- Body of a slide-in tray for nine fans. 3,000 a year.
- Datum: middle of the floor's underside, x forward, y right as seen from the front, z up.
- Fans: 120 × 120 × 38, bore 115, holes on a 105 square, at x −124, 0, 124 and y −128, 0, 128; 5 mm screws from below.
- Bay: channels 385.1 apart, sill at z −1.2.
- Front panel: inner face x 204.8, inside width 381.4. M3 screws at y ±183, z 17.5 and 33; from below at x 194.5, y 0 and ±120.
- Latch pawls sweep the floor's front edge from x 196.7, from 2 left to 13 right of y ±172. They go in open, with the panel, and then reach up to z 11.4.
- Rear outer face x −206: 30 × 10 connector at y −116, z 18, floating 1, screws 24 either side; M3 guide-pin screws at y ±172, z 16; cover over the wires, M3 at y −157 and −75, z 18.5, with 3.7 holes for locating pegs above them at z 25. Pressed-in M3 studs: earth at y −138, z 26.5; two spare at y −165, z 11 and 35.
- A 12 mm rod must not pass under the front fans.
- Tray 5 kg.

Flat seats, many holes and three walls suit punched and folded sheet. I use 1.2 mm galvanised steel, which needs no coating afterwards.

The side walls end in tabs that lie inside the rear wall. Four M3 screws close those corners. Drawn collars give each screw 2.4 mm of thread, so there are no loose nuts.

The six rear openings are 116 round with flats 110 apart, which keeps their edges 5.1 mm from the side bends. Under the front fans a honeycomb of 11.4 mm cells stops the rod and leaves 69% of the bore open.

Ribs 0.8 high bring the width to 382.6, for 1.25 mm of play each side. They slide in place of the whole wall. Two runners, pressed 1.2 down, meet the sill. The floor is cut away at the front for the pawls. Short ribs stiffen the rear wall, and two of its five low pegs locate the cover over the connector's wires.

CAD program (CadQuery, mm):

```python
"""Pan."""

import math
import cadquery as cq

T, BEND_R = 1.2, 1.2
BEND_OUT = BEND_R + T
M3 = 3
M3_CLEAR = 3.4
COLLAR_H = 1.2  # tapped collars
LOOSE_HOLE = 3.7
FAN = 120
FAN_HOLES = 105
PITCH_X, PITCH_Y = 124, 128
FANS = [(i * PITCH_X, j * PITCH_Y) for j in (-1, 0, 1) for i in (-1, 0, 1)]
FAN_SCREWS = [(x + i * FAN_HOLES / 2, y + j * FAN_HOLES / 2) for x, y in FANS for i in (-1, 1) for j in (-1, 1)]
FAN_SCREW_HOLE = 5.2
FAN_SCREW_HEAD = 6.9
REAR_X, FRONT_X, PAN_HALF, PAN_H = -206, 206, 190.5, 40.5
SIDE_START_X, PAN_FRONT_X = REAR_X + T + BEND_OUT, FRONT_X - T - BEND_OUT
REAR_HALF = PAN_HALF - T - BEND_OUT
OPENINGS, GUARDS = [p for p in FANS if p[0] < PITCH_X], [p for p in FANS if p[0] == PITCH_X]
OPENING_D, OPENING_W, OPENING_R = 116, 110, 30  # the fan's bore, with two flats that keep clear of the bends
HEX_PITCH, HEX_AF, GUARD_R = 12.7, 11.4, 53
HEX_ROW = HEX_PITCH * math.sqrt(3) / 2
HEXES = [p for j in range(-4, 5) for i in range(-5, 5) if math.hypot(*(p := ((i + (j + 1) % 2 / 2) * HEX_PITCH, j * HEX_ROW))) < GUARD_R]
RIB_L, RIB_W, RIB_H, RIB_PITCH = 40, 5, 0.8, 65.5
SIDE_RIBS = [(-173 + k * RIB_PITCH, 14) for k in range(6)] + [(-173 + (k + 0.5) * RIB_PITCH, 27) for k in range(5)]
REAR_RIBS = [(y, z) for y in (-47, 131) for z in (12, 34)]
RUNNER_L, RUNNER_X, RUNNERS_Y = 372, -3, (-PITCH_Y / 2, PITCH_Y / 2)  # under the floor, level with the panel's flange
PEG_D, PEG_H, PEG_PITCH, PEG_Z, DIMPLE_D = 3, 0.6, 82, 25, 2
TAB_L, TAB_FOOT = 15, 4.5
TAB_SCREWS = [(s * 182, z) for s in (-1, 1) for z in (10.5, 33)]
TAB_DIMPLES = [(s * 179, 22) for s in (-1, 1)]
FRONT_TAB_L, FRONT_TAB_FOOT, FRONT_TAB_TOP = 12, 12.5, 38  # the open pawl passes under the tab
PANEL_SCREWS = [(s * 183, z) for s in (-1, 1) for z in (17.5, 33)]
FLOOR_SCREWS = [(194.5, y) for y in (-120, 0, 120)]
SPARE_STUDS = [(-165, 11), (-165, 35)]
GUIDES = [(s * 172, 16) for s in (-1, 1)]
DOCK_Y, DOCK_Z, FLOAT = -116, 18, 1
DOCK_W = 30
DOCK_H = 10
EARTH_AT = (DOCK_Y - 22, 26.5)
DOCK_SCREWS = [(DOCK_Y + s * 24, DOCK_Z) for s in (-1, 1)]
PEGS = [(DOCK_Y + (k - 0.5) * PEG_PITCH, PEG_Z) for k in range(5)]
EAR_SCREW_Z = 18.5
COVER_SCREWS = [(y, EAR_SCREW_Z) for y, _ in PEGS[:2]]
PANEL_DEEP = 17
RING_Y = 172
KNOB_GAP = 0.5
SPACER_L = 5
PAWL_T = 2
PAWL_L = 13
PAWL_EDGE = 2
PAWL_PLAY = 0.6
PAWL_X = FRONT_X - T - SPACER_L - PAWL_T
SLOT_X = PAWL_X - KNOB_GAP - PAWL_PLAY
SLOT_L = PAWL_EDGE + PAWL_L
SLOTS_Y = [s * RING_Y - PAWL_EDGE + SLOT_L / 2 for s in (-1, 1)]
FACE = cq.Location(cq.Plane((FRONT_X, 0, 0), (0, -1, 0), (-1, 0, 0)))
FLIP = cq.Location((0, 0, 0), (1, 0, 0), 180)


def flange(at, out, up, width, reach, t=T, radius=BEND_R):
    """A right-angle bend with its wall. It leaves the outer face at `at` along `out`, and turns toward `up`."""
    outer = radius + t
    k = math.sqrt(0.5)
    return (
        cq.Workplane(cq.Plane(at, out, cq.Vector(out).cross(cq.Vector(up))))
        .workplane(offset=-width / 2)
        .moveTo(0, 0)
        .threePointArc((outer * k, outer - outer * k), (outer, outer))
        .lineTo(outer, reach)
        .lineTo(radius, reach)
        .lineTo(radius, outer)
        .threePointArc((radius * k, outer - radius * k), (0, t))
        .close()
        .extrude(width)
    )


def bead(length, width, height):
    """The swell of an emboss: a flat top with round ends, on walls of 45 degrees."""
    return cq.Workplane("XY").slot2D(length + 2 * height, width + 2 * height).extrude(height, taper=45)


def placed(tool, places):
    """Copies of a tool, one at each place."""
    return cq.Workplane("XY").newObject([tool.val().moved(place) for place in places])


def emboss(body, places, swell):
    """Presses a swell out of the sheet's face at each place."""
    return body.union(placed(swell, places)).cut(placed(swell.translate((0, 0, -T)), places))


def tapped_collars(body, places):
    """Draws an M3 collar out of the sheet's face at each place."""
    collar = cq.Workplane("XY").circle((M3 + T) / 2).extrude(COLLAR_H)
    bore = cq.Workplane("XY", origin=(0, 0, -T)).circle(M3 / 2).extrude(T + COLLAR_H)
    return body.union(placed(collar, places)).cut(placed(bore, places))


def pan_floor():
    """Open under the two rear columns of fans, with a honeycomb finger guard under the front one."""
    profile = (
        cq.Sketch()
        .circle(OPENING_D / 2)
        .rect(FAN, OPENING_W, mode="i")
        .vertices(">Y or <Y")
        .fillet(OPENING_R)
    )
    opening = cq.Workplane("XY").placeSketch(profile).extrude(T)
    low_x = (False, True, False)
    floor = cq.Workplane("XY", origin=(SIDE_START_X, 0, 0)).box(
        PAN_FRONT_X - SIDE_START_X, 2 * (PAN_HALF - BEND_OUT), T, centered=low_x
    )
    floor = floor.union(cq.Workplane("XY", origin=(SIDE_START_X - T, 0, 0)).box(T, 2 * REAR_HALF, T, centered=low_x))
    # room for the pawls
    floor = floor.cut(
        cq.Workplane("XY").pushPoints([(SLOT_X, y) for y in SLOTS_Y]).box(PANEL_DEEP, SLOT_L, T, centered=low_x)
    )
    floor = floor.cut(placed(opening, [cq.Location((x, y, 0)) for x, y in OPENINGS]))
    floor = emboss(floor, [cq.Location((RUNNER_X, y, 0)) * FLIP for y in RUNNERS_Y], bead(RUNNER_L, RIB_W, T))
    floor = tapped_collars(floor, [cq.Location((x, y, T)) for x, y in FLOOR_SCREWS])
    underside = cq.Workplane(cq.Plane((0, 0, 0), (1, 0, 0), (0, 0, -1)))
    floor = (
        floor.copyWorkplane(underside)
        .pushPoints([(x, -y) for x, y in FAN_SCREWS])
        .cskHole(FAN_SCREW_HOLE, FAN_SCREW_HEAD, 90)
    )
    # The plane's x runs along the pan's y, so that the hexagons have their corners on y
    guards = (
        cq.Workplane(cq.Plane((0, 0, 0), (0, 1, 0), (0, 0, 1)))
        .pushPoints([(gy + y, -(gx + x)) for gx, gy in GUARDS for x, y in HEXES])
        .polygon(6, HEX_AF / math.cos(math.pi / 6))
        .extrude(T)
    )
    return floor.cut(guards)


def make_pan():
    edge = PAN_HALF - BEND_OUT
    rear_plane = cq.Plane((REAR_X + T, 0, 0), (0, 1, 0), (1, 0, 0))  # the rear wall's inner face
    rear = cq.Location(rear_plane)
    pan = flange((REAR_X + BEND_OUT, 0, 0), (-1, 0, 0), (0, 0, 1), 2 * REAR_HALF, PAN_H)
    for s in (-1, 1):
        pan = (
            pan.union(flange(((SIDE_START_X + PAN_FRONT_X) / 2, s * edge, 0), (0, s, 0), (0, 0, 1), PAN_FRONT_X - SIDE_START_X, PAN_H))
            .union(flange((SIDE_START_X, s * PAN_HALF, (TAB_FOOT + PAN_H) / 2), (-1, 0, 0), (0, -s, 0), PAN_H - TAB_FOOT, TAB_L))
            .union(flange((PAN_FRONT_X, s * PAN_HALF, (FRONT_TAB_FOOT + FRONT_TAB_TOP) / 2), (1, 0, 0), (0, -s, 0), FRONT_TAB_TOP - FRONT_TAB_FOOT, FRONT_TAB_L))
        )
    # Glide ribs in the side walls, stiffening ribs and locating pegs in the rear wall
    ribs = [cq.Location(cq.Plane((x, s * PAN_HALF, z), (1, 0, 0), (0, s, 0))) for s in (-1, 1) for x, z in SIDE_RIBS]
    ribs += [rear * cq.Location((y, z, -T)) * FLIP for y, z in REAR_RIBS]
    pan = emboss(pan, ribs, bead(RIB_L, RIB_W, RIB_H))
    peg = cq.Workplane("XY").circle(PEG_D / 2).extrude(PEG_H)
    pan = emboss(pan, [rear * cq.Location((y, z, 0)) for y, z in PEGS], peg)
    dimple = cq.Workplane(obj=cq.Solid.makeCone(DIMPLE_D / 2 + PEG_H, DIMPLE_D / 2, PEG_H))
    pan = emboss(pan, [rear * cq.Location((y, z, T)) for y, z in TAB_DIMPLES], dimple)
    pan = tapped_collars(
        pan,
        [rear * cq.Location((y, z, T)) for y, z in TAB_SCREWS] + [rear * cq.Location((y, z, 0)) for y, z in DOCK_SCREWS],
    )
    pan = tapped_collars(pan, [FACE * cq.Location((-y, z, 2 * T)) for y, z in PANEL_SCREWS])
    holes = (
        cq.Workplane(rear_plane)
        .pushPoints(TAB_SCREWS + COVER_SCREWS)
        .circle(LOOSE_HOLE / 2)
        .pushPoints(GUIDES)
        .circle(M3_CLEAR / 2)
        .pushPoints(SPARE_STUDS + [EARTH_AT])
        .circle(M3 / 2)
        .pushPoints([(DOCK_Y, DOCK_Z)])
        .rect(DOCK_W + 2 * FLOAT, DOCK_H + 2 * FLOAT)
        .extrude(-T)
    )
    return pan.cut(holes).union(pan_floor())


result = make_pan()
```
